The floor of a small two-wheeled rover, which carries everything else. Eight a year. Positions are x forward and y left, in mm; the rover spins about (3, 0).

- M3 screws, pulling 500 N each: motor brackets x -7, 13, y ±51, ±63; castor block x -103, -73, y ±12; hood posts x -32, 28, y ±40; controller x -110, -50, y ±40; power board x -25, 21, y ±23; camera brackets x 47, 65, y ±32, their feet reaching x 84.
- Hood tabs, 24 x 3, at x -2, y ±75 to ±78.
- Tyres from y ±84 outward, x -20 to 26; leads rise behind them to x -65.
- 10 mm battery strap at x -24, y -47.5 and -70.5.
- M6 switch at (-80, 66); tied plug, 15.6 mm wide, at (-95, -75), turned -35°; tied fuse, 5.5 mm thick, at (-106, -51), turned 70°.
- Swept circle below 300 mm.
- Castor load 16.5 N at x -99.
- Wiring visible through it.

Crews must see through the plate, and eight a year pay for no tooling, so I laser-cut it from 4 mm clear cast acrylic and anneal it.

It runs from x -116, just behind the washers of the rear controller screws, to x 84 under the camera feet, and is 195 mm wide, as the notches take the widest part of its 198 mm outline. Square corners would sweep 310 mm; a 50 mm radius gives 269 mm.

The wheel notches start at y ±79, 5 mm inside the tyres. They reach back to x -67, well behind the wheel, so that the leads can rise there, and they flare outward. A pocket in each notch takes the hood's tab with 0.6 mm of play along its length.

All M3 holes are 3.4 mm. Under a 9 mm washer, 500 N makes 9 MPa. Between the notches, 16.5 N on a 92 mm lever bends the plate to about 4 MPa. The notches' inner corners are rounded to 3 mm; those of the pockets lie at the narrowest section, where sharp ones would raise the 4 MPa about threefold and could start a crack. So each of them has a 2 mm relief hole centred on the corner, which leaves the tab its play.

The part in build123d (millimetres):

```python
"""Base plate."""

from build123d import *

SIDES = {"right": -1, "left": 1}


def grid(x, y, dx, dy):
    """The four corners of a dx by dy rectangle about (x, y)."""
    return [(x + i * dx / 2, y + j * dy / 2) for i in (-1, 1) for j in (-1, 1)]


M3_CLEAR = 3.4
AXLE_X = 3
DECK_L, DECK_W, DECK_T, DECK_R = 200, 198, 4, 50
DECK_X = -16
NOTCH_L, NOTCH_Y, NOTCH_FLARE = 102, 79, 9
SWITCH_AT = (-80, 66)
SWITCH_HOLE = 6.4
HOOD_X = -2
HOOD_W = 156
HOOD_T = 3
TAB_L, TAB_PLAY, TAB_RELIEF = 24, 0.6, 2
DECK_POSTS = grid(HOOD_X, 0, 60, 80)
MOTOR_FACE_Y = 73
BRACKET_BOLTS = grid(0, 16, 20, 12)  # along the robot, and inward from the gearbox face
CASTOR_X = -88
CASTOR_HOLES = (30, 24)
CASTOR_BOLTS = grid(CASTOR_X, 0, *CASTOR_HOLES)
BATTERY_Y = -59
BATTERY_W = 22
STRAP_X = -24
STRAP_T = 1
STRAP_SLOT = (12, 3)
XT60_AT = (-95, -75)
XT60_ANGLE = -35
XT60_W = 15.6
TIE_X = -4
TIE_T = 1
TIE_HOLE = 3.4
FUSE_AT = (-106, -51)
FUSE_ANGLE = 70
FUSE_D = 5.5
CONTROLLER_X = -80
CONTROLLER_HOLES = (60, 80)
POWER_HOLES = (46, 46)
CONTROLLER_POSTS = grid(CONTROLLER_X, 0, *CONTROLLER_HOLES)
POWER_POSTS = grid(HOOD_X, 0, *POWER_HOLES)
GUSSET_Y = 32
GUSSET_FEET = (47, 65)


def deck_bolts():
    """Where the motor brackets are bolted through the base."""
    return [(AXLE_X + x, s * (MOTOR_FACE_Y - inward)) for s in SIDES.values() for x, inward in BRACKET_BOLTS]


def gusset_feet():
    return [(x, s * GUSSET_Y) for s in SIDES.values() for x in GUSSET_FEET]


with BuildPart() as plate:
    with BuildSketch():
        with Locations((DECK_X, 0)):
            RectangleRounded(DECK_L, DECK_W, DECK_R)
        with BuildSketch(mode=Mode.PRIVATE) as notch:
            inner, outer, edge = NOTCH_L / 2, NOTCH_L / 2 + NOTCH_FLARE, DECK_W / 2
            Polygon((DECK_X - inner, NOTCH_Y), (DECK_X + inner, NOTCH_Y), (DECK_X + outer, edge), (DECK_X - outer, edge), align=None)
            fillet(notch.vertices().group_by(Axis.Y)[0], 3)
            with Locations((HOOD_X, HOOD_W / 2 - HOOD_T - TAB_PLAY / 2)):
                Rectangle(TAB_L + TAB_PLAY, 2 * HOOD_T, align=(Align.CENTER, Align.MIN))
                with GridLocations(TAB_L + TAB_PLAY, 0, 2, 1):  # relief holes, so that no crack starts in the pocket's corners
                    Circle(TAB_RELIEF / 2)
        add([notch.sketch, notch.sketch.mirror(Plane.XZ)], mode=Mode.SUBTRACT)
    extrude(amount=DECK_T)
    fillet([e for e in plate.edges().filter_by(Axis.Z) if abs(e.center().Y) > NOTCH_Y + 10], 3)
    with BuildSketch():
        with Locations(*DECK_POSTS, *CASTOR_BOLTS, *CONTROLLER_POSTS, *POWER_POSTS, *deck_bolts(), *gusset_feet()):
            Circle(M3_CLEAR / 2)
        with Locations(*[(STRAP_X, BATTERY_Y + s * (BATTERY_W + STRAP_T) / 2) for s in (-1, 1)]):
            RectangleRounded(*STRAP_SLOT, 1)
        with Locations(Location(XT60_AT, XT60_ANGLE)):  # a hole and a seat in the edge for the plug's tie
            with Locations((TIE_X, (XT60_W + TIE_T) / 2)):
                Circle(TIE_HOLE / 2)
            with Locations((TIE_X, -(XT60_W + TIE_T) / 2 - TIE_HOLE)):
                SlotCenterToCenter(2 * TIE_HOLE, TIE_HOLE, rotation=90)
        with Locations(Location(FUSE_AT, FUSE_ANGLE)):
            with GridLocations(0, FUSE_D + TIE_T, 1, 2):
                Circle(TIE_HOLE / 2)
        with Locations(SWITCH_AT):
            Circle(SWITCH_HOLE / 2)
    extrude(amount=DECK_T, mode=Mode.SUBTRACT)

result = plate.part
```
